The front bearing of a small servo motor is bonded into its flange. Should the bond let go, something must still keep the bearing from moving back into the motor.

- Datum: the bearing's rear face, level with the flange's inner shelf.
- Outer ring 22 mm across, with a 0.3 mm edge chamfer. The inner ring, 12.5 mm, turns and must stay free.
- The flange offers two M2 threads at 13.7 mm either side of the axis, inside a recess 33.4 mm across.
- Coil ends begin 2.2 mm behind the datum. Screw heads 0.6 mm high must fit in front of them.
- Net push toward the rear: 37 N.
- It goes over the shaft before the bearing does.
- 100,000 a year.

A flat plate does this, stamped from DC01 and zinc plated. At 1 mm thick, with the 0.6 mm screw heads, it leaves 0.6 mm to the coil ends.

The 19 mm bore laps the outer ring by 1.5 mm, or 1.2 mm inside its chamfer, and stays far from the turning inner ring. The outside is 32.4 mm, 0.5 mm clear of the recess all round. Two flats 26 mm apart trim the sides without screws, and the holes are 2.4 mm for M2.

If the bond failed, the plate would bend across its narrowest sections, two strips 3.5 mm wide between bore and flats. Half the push, 18.5 N, acts about 7 mm inward of each screw: 130 N mm / 1.17 mm³ = 110 MPa. Soft sheet bears that, though not with much to spare, so the bond remains the first hold.

CAD program (build123d, mm):

```python
"""Bearing retainer."""

from build123d import *

M2_CLEAR = 2.4
RETAINER_D, RETAINER_BORE, RETAINER_T, RETAINER_PCD = 32.4, 19, 1, 27.4
RETAINER_FLATS = 26


def both(x, y):
    return [(x, y), (-x, -y)]


RETAINER_HOLES = both(RETAINER_PCD / 2, 0)


def retainer_section():
    with BuildSketch() as section:
        Circle(RETAINER_D / 2)
        Rectangle(RETAINER_D + 1, RETAINER_FLATS, mode=Mode.INTERSECT)
        fillet(section.vertices().filter_by(lambda v: abs(v.Y) > 1), 2)
    return section.sketch


with BuildPart() as retainer:
    extrude(retainer_section(), RETAINER_T)
    Hole(RETAINER_BORE / 2)
    with Locations(RETAINER_HOLES):
        Hole(M2_CLEAR / 2)

result = retainer.part
```
